- Job: the fixed counter face of a spring-applied brake. A friction disc is pressed against it with 129 N and may put 0.8 N m on it.
- The disc's lining runs from 32 to 38.5 mm in diameter about the shaft axis. Inside it, a 30 mm boss of the disc reaches 2 mm past the rubbing face and turns.
- The plate rests on three spacers, 4.8 mm across, at radius 22 mm and 60, 180 and 300 degrees. M3 screws pass through them from the far side.
- An encoder base stands on the plate's far face. Its three M2.5 screws arrive at radius 21.25 mm, at 30, 150 and 270 degrees, and reach 2.4 mm into the plate.
- The cover leaves 50.8 mm across.
- Brake dust, dry air, up to about 110 °C; 5,000 a year.

A flat ring with a few holes calls for a blanking die: DC01 sheet, outline and bore in one stroke, then holes drilled in a jig and both faces ground. Phosphate covers the face under the lining.

The bore is 32 mm, the lining's own inner edge, so the whole lining rubs and the boss turns with 1 mm to spare. The outside is 49.5 mm, which leaves 1.15 mm of rim beyond the 3.2 mm screw holes and clears the cover.

Each spacer screw carries 129/3 = 43 N, about 4 mm outside the lining's mean radius, which bends the ring little. The thickness of 2.5 mm comes from the encoder's screws: it gives their M2.5 threads one diameter of depth, so no nuts or inserts are needed behind the plate, where the disc turns.

The model, in OpenSCAD:

```openscad
// Pressure plate.

$fn = 96;

BRAKE_CIRCLE_R = 22;
PLATE_T = 2.5;
PLATE_D = 49.5;
LINING_BORE = 32;
SPACER_BORE = 3.2;
SPACER_TURN = 60;
LEG_TURN = 30;
LEG_R = 21.25;
LEG_BORE = 2.5;

eps = 0.01;

module ring_of(r, count, start = 0) {
    for (k = [0 : count - 1])
        rotate([0, 0, start + 360 * k / count])
            translate([r, 0, 0])
                children();
}

module tube(outside, bore, length) {
    linear_extrude(length)
        difference() {
            circle(d = outside);
            circle(d = bore);
        }
}

module hole(d) {
    translate([0, 0, -eps])
        cylinder(d = d, h = PLATE_T + 2 * eps);
}

module plate() {
    difference() {
        tube(PLATE_D, LINING_BORE, PLATE_T);
        ring_of(BRAKE_CIRCLE_R, 3, SPACER_TURN)
            hole(SPACER_BORE);
        ring_of(LEG_R, 3, LEG_TURN)
            hole(LEG_BORE);
    }
}

plate();
```
